Design the standing cover over the upper half of a ceiling fan's motor. It hides the hub and the parts that join motor and rod, and it is seen from all sides.

Datum is the top of a 64 mm cast flange that doesn't turn. It has three M4 threads at 26.5 mm radius, 120° apart, and a socket rises from its middle, reaching 20 mm from the axis. Below, the rotor's flat face turns at up to 220 rpm, 76.4 under the datum and 157 mm across. Three screw heads turn with it at 69 mm radius, 8 wide and 3.6 high. Keep at least 2 mm from anything that turns. A loose cover, 74 across, will rest on top of your part and hide whatever is inside that circle.

Brushed nickel, dry rooms, no load but handling. Quantity: 20,000 a year.

A cup hung upside down from the flange covers everything with one piece and no seam. I draw it from 0.61 mm DC01 steel, then brush and nickel-plate it.

Height comes from the gap. The cup is 74.5 high outside and 73.9 inside, so its rim ends 2.5 above the turning face. A longer cup would soon use up the 2 mm that must stay free. The diameter is 115: the turning screw heads come in to 65 mm radius, which leaves 7.5 beside the wall.

Such a cup needs a blank of about 216 mm, 1.9 times its diameter, which is too near the limit for one stroke, so it takes two draws. The corner radius is 3 mm, about five thicknesses.

The middle hole is 41, which passes the socket with about 0.5 to spare. Three 4.5 mm holes take the M4 screws. All four lie inside the 74 mm circle, so no screw shows.

The part in CadQuery (millimetres):

```python
"""Housing, drawn upside down, with its open rim at the top.

z = 0 is the outer face of the closed end. When fitted, that face lies 0.61 above the flange's top, the brief's datum.
"""

import cadquery as cq

SKIN = 0.61
HOUSING_D = 115
HOUSING_H = 74.5
HOUSING_EDGE = 3
HOUSING_HOLE = 41
HOUSING_SCREW_R = 26.5
CLEAR = {3: 3.4, 4: 4.5, 5: 5.5, 6: 6.6}

housing = (
    cq.Workplane("XY")
    .circle(HOUSING_D / 2)
    .extrude(HOUSING_H)
    .faces("<Z")
    .edges()
    .fillet(HOUSING_EDGE)
    .faces(">Z")
    .shell(-SKIN)
    .faces("<Z")
    .workplane(origin=(0, 0, 0))
    .hole(HOUSING_HOLE)
    .polarArray(HOUSING_SCREW_R, 0, 360, 3)
    .hole(CLEAR[4])
)

result = housing
```
